This piece guides the lock pin of a desk riser and carries the hinge of its release paddle. Its datum is the upper front arm pivot, 36 mm below the board, and the plane where a brake washer presses on it with 570 N. On that plane it meets a 9.97 mm spigot with an M8 bolt at the pivot, an M6 bolt 143 mm ahead and 7 mm up, a 7.9 mm stop-pin spigot 26 mm behind and 16 mm down, and the 5.92 mm lock pin 32.5 mm ahead and 13 mm down. The pin slides outboard, needs support again about 30 mm out, and takes 1,420 N at its inboard end. A 4 mm hinge pin runs fore and aft, 14 mm outboard and 9 mm up, through a paddle whose hinge is 115.6 mm long and starts 12.7 mm ahead of the pivot. Further than 60 mm ahead, a 25 mm wide arm swings up through this plane to 6.8 degrees below horizontal. 20,000 a year.

The pin needs two holes in line, well apart, and the paddle needs two hinge supports. One pressing in 3 mm S235 gives all four: a cheek on the datum plane, a roof under the board, and a guide and two tabs bent down from the roof.

The guide's outer face is 31.5 mm from the datum plane. Both pin holes are reamed to 6 mm together after bending, because bends alone wouldn't line them up. The pivot's 10 mm hole and the stop pin's 8 mm hole are reamed in the same jig, so that pin, stop and arm share one centre.

The cheek's lower edge is cut high ahead of the pivot, where the arm swings through its plane. It comes down again at the M6 bolt.

The tabs stand 117 mm apart inside, which leaves the paddle 0.7 mm at each end. The roof lies 0.5 mm clear of the board. Bends have a 3 mm inside radius, and the plate is powder coated with the reamed holes masked.

The part in FreeCAD (millimetres):

```python
"""Left lock plate: the right one, mirrored.

x = 0 is the datum plane, and outboard is -x once mirrored. y and z count from the middle of the board's underside,
with the front toward -y, so the pivot is at y = 48, z = -36.
"""

import math

import FreeCAD as App
import Part
from FreeCAD import Vector

M6_HOLE = 6.6
TOP_FRONT_PIVOT = (48, -36)
POSE = 49
STEPS = (32, POSE, 66, 83)
HIGHEST = STEPS[-1] + 0.3  # the arm's steepest angle, in degrees, where it meets the stop pin
LOCK_R = 35
LOCK_DIP = 22
LOCK_HOLE = 6
NOSE_ANGLE = 55
REGISTER_HOLE = 10
LOCK_T, CHEEK_FRONT, LOCK_FRONT, LOCK_BACK, LOCK_W, GUIDE_W, TAB_W = 3, -104, -84, 39, 31.5, 15, 14
ROOF_Z = -0.5  # clear of the board
CHEEK_EDGE = ((CHEEK_FRONT, -10, 5), (CHEEK_FRONT, -37, 6), (-84, -37, 6), (-66, -24, 6), (-5, -24, 5), (4, -61, 10),
              (85, -61, 10), (85, -40, 10), (58, -12, 10))
FRONT_BOLT = (-95, -29)
STOP_D = 11
STOP_HOLE = 8
STOP_REACH = 30


def from_pivot(u, v, angle):
    """The place at (-u, -v) from the pivot, turned about it by the angle in degrees."""
    c, s = math.cos(math.radians(angle)), math.sin(math.radians(angle))
    return TOP_FRONT_PIVOT[0] - (u * c - v * s), TOP_FRONT_PIVOT[1] - (u * s + v * c)


STOP_AT = from_pivot(STOP_REACH, STOP_D / 2, HIGHEST + NOSE_ANGLE)
PIN_AT = from_pivot(LOCK_R, 0, LOCK_DIP)
HINGE_X = 14
HINGE_Z = -27
HINGE_HOLE = 4.3

YZ = App.Rotation(Vector(1, 1, 1), 120)  # u along y, v along z, thickness toward +x
XZ = App.Rotation(Vector(1, 0, 0), 90)  # u along x, v along z, thickness toward -y


def outline(*corners):
    """A wire from its corners, each (u, v) or (u, v, radius); the first one is sharp."""
    points = [Vector(corner[0], corner[1], 0) for corner in corners]
    points.append(points[0])
    edges = []
    last = points[0]
    for i, corner in enumerate(corners[1:], 1):
        point = points[i]
        if len(corner) == 2:
            edges.append(Part.makeLine(last, point))
            last = point
            continue
        radius = corner[2]
        before = (points[i - 1] - point).normalize()
        after = (points[i + 1] - point).normalize()
        half = before.getAngle(after) / 2
        start = point + before * (radius / math.tan(half))
        middle = point + (before + after).normalize() * (radius / math.sin(half) - radius)
        end = point + after * (radius / math.tan(half))
        edges.append(Part.makeLine(last, start))
        edges.append(Part.Arc(start, middle, end).toShape())
        last = end
    edges.append(Part.makeLine(last, points[0]))
    return Part.Wire(edges)


def sheet(profile, holes, origin, rotation):
    """A flat piece of the plate, with holes given as ((u, v), diameter)."""
    solid = Part.Face(profile).extrude(Vector(0, 0, LOCK_T))
    for (u, v), d in holes:
        solid = solid.cut(Part.makeCylinder(d / 2, LOCK_T, Vector(u, v, 0)))
    solid.Placement = App.Placement(origin, rotation)
    return solid


def bend(centre, outward, along, length, t):
    """A quarter bend of inside radius t; it starts toward `outward` and turns right-handed about `along`."""
    inner, outer, side = centre + outward * t, centre + outward * (2 * t), along * length
    section = Part.Face(Part.makePolygon([inner, inner + side, outer + side, outer, inner]))
    return section.revolve(centre, along, 90)


def make_right_lock_plate():
    """A cheek outside the arm's head, with a guide for the lock pin and two tabs for the paddle's hinge."""
    zone = 2 * LOCK_T
    front, back, edge, root = LOCK_FRONT + zone, LOCK_BACK - zone, LOCK_W - zone, ROOF_Z - zone
    guide, tab, ear = PIN_AT[0] - GUIDE_W / 2, HINGE_X - TAB_W / 2, HINGE_Z - TAB_W / 2
    x, y, z = Vector(1, 0, 0), Vector(0, 1, 0), Vector(0, 0, 1)

    # roof
    roof = Part.makeBox(edge - zone, back - front, LOCK_T, Vector(zone, front, ROOF_Z - LOCK_T))

    # cheek, cut high where the arm's offset passes
    profile = outline((front, root), (front, CHEEK_EDGE[0][1], 2), *CHEEK_EDGE, (back, -12, 5), (back, root))
    holes = (
        (FRONT_BOLT, M6_HOLE),
        (TOP_FRONT_PIVOT, REGISTER_HOLE),
        (STOP_AT, STOP_HOLE),
        (PIN_AT, LOCK_HOLE),
    )
    parts = [
        sheet(profile, holes, Vector(0, 0, 0), YZ),
        bend(Vector(zone, front, root), -x, y, back - front, LOCK_T),
    ]

    # guide, reamed in line with the cheek; its tip hangs a little below the paddle
    end = PIN_AT[1] - GUIDE_W / 2
    profile = outline((guide, root), (guide, end, 7), (guide + GUIDE_W, end, 7), (guide + GUIDE_W, root))
    parts.append(sheet(profile, [(PIN_AT, LOCK_HOLE)], Vector(LOCK_W - LOCK_T, 0, 0), YZ))
    parts.append(bend(Vector(edge, guide, root), z, y, GUIDE_W, LOCK_T))

    # hinge tabs
    profile = outline((tab, root), (tab, ear, 6), (tab + TAB_W, ear, 6), (tab + TAB_W, root))
    for tab_y in LOCK_FRONT + LOCK_T, LOCK_BACK:
        parts.append(sheet(profile, [((HINGE_X, HINGE_Z), HINGE_HOLE)], Vector(0, tab_y, 0), XZ))
    parts.append(bend(Vector(tab, front, root), z, x, TAB_W, LOCK_T))
    parts.append(bend(Vector(tab, back, root), y, x, TAB_W, LOCK_T))

    return roof.multiFuse(parts).removeSplitter()


result = make_right_lock_plate().mirror(Vector(0, 0, 0), Vector(1, 0, 0))
Part.show(result)
```
